Two of these join the crank discs of a walking tin toy to their common axle, so 60,000 a year. The discs must stay exactly half a turn apart, and may not wobble.

Measured from the figure's middle, the axle is 2 mm round up to 12.7 mm. From there it has two flats, 1.4 mm apart, up to 16.2 mm, where its end is spread to 2.6 mm over your outer face. The disc is 0.6 mm steel with its inner face at 14.9 mm; its centre hole will be cut to suit you. A crank pin's rivet head, 2.4 mm across, sits on that inner face 5 mm from the axis.

If one foot is held after the spring is overwound, the whole 32 N mm can pass through one hub. Each disc carries about a quarter of a 1 N figure.

Torque and angle both have to pass without relying on friction, so flats do the work twice: axle in hub, and hub in disc, both facing the same way. That holds the half turn but does not choose it: the flats fit just as well turned by 180°, with both crank pins on the same side. So the fixture must hold the two pins opposite each other while the hubs are put on the axle and staked.

The body is 4.2 mm across and 2.2 mm long. It stops where the axle's flats begin and gives the thin disc a shoulder to lie on. It stays well clear of the rivet head. Beyond it a spigot of 3.6 mm, with flats 2.8 mm apart, passes through the disc, and its end is staked over to 4.2 mm. The head is 0.7 mm high, so it ends where the axle is spread.

The bore is 1.44 × 2.04 mm. Over its 3.5 mm length, 32 N mm presses on the loaded halves of the flats with about 18 MPa, which is little for brass.

C260 brass flows easily when staked. A slug is headed with both sets of flats formed by die and punch, so nothing needs milling.

The part in FreeCAD (millimetres):

```python
"""Hub. Its flats in the disc lie as those of its bore on the axle.

The axis is z. The disc's inner face, 14.9 mm from the figure's middle, is z = 0, and +z points outward.
"""

import math
import FreeCAD as App
import Part
from FreeCAD import Vector

WHEEL_SHEET = 0.6
WIRE = 2
HUB_D = 4.2
HUB_L = 2.2
HUB_HEAD = 0.7
STAKE_H = 0.4
HUB_SPIGOT = (2.8, 3.6)
AXLE_FLATS = 1.4


def flatted(across_flats, d):
    """A circle with two flats, which face x."""
    x = across_flats / 2
    y = math.sqrt((d / 2) ** 2 - x ** 2)
    return Part.Face(Part.Wire([
        Part.Arc(Vector(x, y, 0), Vector(0, d / 2, 0), Vector(-x, y, 0)).toShape(),
        Part.makeLine(Vector(-x, y, 0), Vector(-x, -y, 0)),
        Part.Arc(Vector(-x, -y, 0), Vector(0, -d / 2, 0), Vector(x, -y, 0)).toShape(),
        Part.makeLine(Vector(x, -y, 0), Vector(x, y, 0)),
    ]))


def rounded_rectangle(width, height, radius):
    """A rectangle with round corners, centred on the origin."""
    x, y = width / 2 - radius, height / 2 - radius
    arcs = [
        Part.makeCircle(radius, Vector(cx, cy, 0), Vector(0, 0, 1), angle, angle + 90)
        for cx, cy, angle in ((x, y, 0), (-x, y, 90), (-x, -y, 180), (x, -y, 270))
    ]
    edges = []
    for arc, following in zip(arcs, arcs[1:] + arcs[:1]):
        edges += [arc, Part.makeLine(arc.valueAt(arc.LastParameter), following.valueAt(following.FirstParameter))]
    return Part.Face(Part.Wire(edges))


def spigot(outline, sheet, bore, staked, head=STAKE_H, d=HUB_D):
    """The stub that drives a stamping, from z = 0 up, with its end staked over the sheet; bore is the area of the hole through it."""
    tail = head * (math.pi * d ** 2 / 4 - bore) / (outline.Area - bore)
    stub = outline.extrude(Vector(0, 0, sheet + (0 if staked else tail)))
    if staked:
        stake = Part.makeCylinder(d / 2, head, Vector(0, 0, sheet))
        rim = [e for e in stake.Edges if abs(e.CenterOfMass.z - sheet - head) < 1e-4]
        stub = stub.fuse(stake.makeFillet(STAKE_H / 2, rim)).removeSplitter()
    return stub


HUB_BORE = (AXLE_FLATS + 0.04, WIRE + 0.04, 0.4)
staked = True

bore = rounded_rectangle(*HUB_BORE)
hub = Part.makeCylinder(HUB_D / 2, HUB_L, Vector(0, 0, -HUB_L))
hub = hub.makeFillet(0.2, [e for e in hub.Edges if abs(e.CenterOfMass.z + HUB_L) < 1e-4])
hub = hub.fuse(spigot(flatted(*HUB_SPIGOT), WHEEL_SHEET, bore.Area, staked, HUB_HEAD)).removeSplitter()
hub = hub.cut(bore.translated(Vector(0, 0, -2 * HUB_L)).extrude(Vector(0, 0, 4 * HUB_L)))

result = hub
Part.show(result)
```
